This conductor joins the main coil of a 5 kW, 3.2 MHz matching circuit to the filter that follows it. Datum: x from the case's centreline, y from its front face, z from the mounting plate's underside, in mm.
- Main coil: flat upright lug, outer face x −58.8, M6 bolt along x at y 207.9, z 43.
- Filter: flat horizontal lug, underside z 70.6, M6 bolt along z at x −38, y 270.
- Both coils are wound by hand; either lug may sit 1 mm off.
- Current up to about 30 A.
- The link stands up to 9 kV peak from earth. Allow at least 1 mm of air per kV, and avoid corona.
- Earthed faces: side panel x −88, plate z 8, shield y 303.
- The main coil runs at about 130 °C.
- 400 a year.

Two lugs at right angles, 62 mm apart along the case, have to be joined without straining either coil. The link is 0.8 mm ETP copper, laser cut, bent once, tumbled and silver plated.

Thin stock loses nothing here. At 3.2 MHz the current stays within about 0.066 / √3.2 = 0.04 mm of the surface, so width carries it, and the strip is 20 mm wide throughout. The thin sheet also flexes when a lug sits off its place. The bolt holes are 9 mm for M6, which allows 1.5 mm in any direction.

An L-shaped leg runs back from the main coil's lug and then up. Its top bends over into a pad under the filter's lug.

At 9 kV the link needs 9 mm of air. It has 23 mm to the shield, 25 mm to the plate and 28 mm to the side panel. The free corners are rounded to 8 mm, since sharp ones would concentrate the field and start corona.

The model, in CadQuery:

```python
"""Filter link."""

import cadquery as cq

T = 2
DECK_Z = 325
CAP_X, TUNE_X, TUNE_Y = 44, 6, 270  # the filter's bolt stands at x = TUNE_X - CAP_X, y = TUNE_Y
CAP = (55, 115)
BIG_CAP = (73, 140)
POST_L = 30
TUNE_Z = DECK_Z - POST_L - T
STRAP_W = 20
STRAP_T = 0.8
LUG_HOLE = 9
HF_STRAP_Z = DECK_Z - CAP[1] - STRAP_T
LF_FOOT, HF_FOOT = TUNE_Z - BIG_CAP[1], TUNE_Z - CAP[1]
COIL_POST_L = HF_STRAP_Z - HF_FOOT
LF_WALL = 0.8
LF_R = 58
LF_PITCH = 10.5
LF_TURNS = 16
COMB_Y, COMB_ANGLES = 123, (150, 30, 270)  # these place the main coil along y; only the first angle counts here
LF_Y, LF_Z, LF_FLAT = COMB_Y - ((LF_TURNS - 1) / 2 + COMB_ANGLES[0] / 360) * LF_PITCH, 88, 2 * LF_WALL
LF_TAILS, LUG_X = (84, 45), -LF_R - LF_WALL
LUGS = [(LF_Y, LF_Z + LF_TAILS[0]), (LF_Y + LF_TURNS * LF_PITCH, LF_Z - LF_TAILS[1])]
FILTER_CAP = (30, 48)
FILTER_Z = LF_FOOT - COIL_POST_L - LF_FLAT - FILTER_CAP[1]

(y, z), r, x, top = LUGS[1], STRAP_W / 2, LUG_X - STRAP_T, FILTER_Z - LF_FLAT
end = TUNE_X - CAP_X + r

# the top strap and its bend, to an inner radius of the sheet's thickness
link = (
    cq.Workplane("XZ", origin=(0, TUNE_Y + r, 0))
    .moveTo(x, top - 5)
    .lineTo(x, top - 2 * STRAP_T)
    .tangentArcPoint((x + 2 * STRAP_T, top), relative=False)
    .lineTo(end, top)
    .lineTo(end, top - STRAP_T)
    .lineTo(x + 2 * STRAP_T, top - STRAP_T)
    .tangentArcPoint((x + STRAP_T, top - 2 * STRAP_T), relative=False)
    .lineTo(x + STRAP_T, top - 5)
    .close()
    .extrude(STRAP_W)
    .edges("|Z and >X")
    .fillet(8)  # round against corona
)

leg = (
    cq.Workplane("YZ", origin=(x, 0, 0))
    .polyline([
        (y - r, z - r),
        (TUNE_Y + r, z - r),
        (TUNE_Y + r, top - 5),
        (TUNE_Y - r, top - 5),
        (TUNE_Y - r, z + r),
        (y - r, z + r),
    ])
    .close()
    .extrude(STRAP_T)
    .edges("|X and (not >Z)")
    .fillet(8)
)

filter_hole = cq.Workplane("XY", origin=(TUNE_X - CAP_X, TUNE_Y, top)).circle(LUG_HOLE / 2).extrude(-STRAP_T)
coil_hole = cq.Workplane("YZ", origin=(x, y, z)).circle(LUG_HOLE / 2).extrude(STRAP_T)

result = link.union(leg).cut(filter_hole).cut(coil_hole)
```
